Inside a suction pad, a 3 mm steel retainer hangs under the pad's 4 mm plate on four of these, 3,600 a year, and each must close its own hole in the plate against -0.8 bar. From the retainer's top face, the plate's underside lies 7 mm up; the retainer has a 10.3 mm hole, the plate a 9 mm one, and the sponge between them a 20 mm one. M8 lock nuts 9.2 mm high go on above, at two places over a further 8 mm plate, and each piece passes up to 1.2 kN of pressure and 0.5 kN of side load from the retainer to the plate.

The piece has to space, clamp and seal, and a plain stud does only the second. I turn it from S355 bar, which welds well to the retainer.

A 10 mm spigot, 2 mm long, centres it in the retainer and leaves 1 mm of the hole for the weld below. Above it a 19 mm collar rises 5.5 mm, then a 13 mm step reaches the full 7 mm and seats on the plate. The nut therefore clamps steel on steel, and the sponge isn't crushed. The seat's ring, 13 mm outside and 9 mm inside, takes 1.2 kN at 17 MPa.

Round the step a groove 1.5 mm high is left under the plate. A 13 × 2 mm O-ring there is squeezed by a quarter and seals the hole.

The M8 end reaches 35 mm up. Over both plates the nut ends at 28.2 mm, so one length serves all four places.

CAD program (FreeCAD, mm):

```python
"""Weld stud. Plug welded into the retainer. Its step seats under the pad plate, and an O-ring round the step seals the stud's hole."""

import FreeCAD as App
import Part
from FreeCAD import Vector

STUD_L = 35
SEAL_WEB = 7
STUD_COLLAR = 19
STUD_SPIGOT = 10
STUD_SPIGOT_L = 2
RING_BORE = 13
RING_GAP = 1.5


def half_section(*points):
    """Half of a round piece's section, from (diameter, z) points."""
    corners = [Vector(d / 2, 0, z) for d, z in points]
    return Part.Face(Part.makePolygon(corners + corners[:1]))


collar = SEAL_WEB - RING_GAP
stud = half_section((0, -STUD_SPIGOT_L), (STUD_SPIGOT, -STUD_SPIGOT_L), (STUD_SPIGOT, 0), (STUD_COLLAR, 0), (STUD_COLLAR, collar), (RING_BORE, collar),
                    (RING_BORE, SEAL_WEB), (8, SEAL_WEB), (8, STUD_L - 1), (6, STUD_L), (0, STUD_L)).revolve(Vector(0, 0, 0), Vector(0, 0, 1), 360)

result = stud
Part.show(result)
```
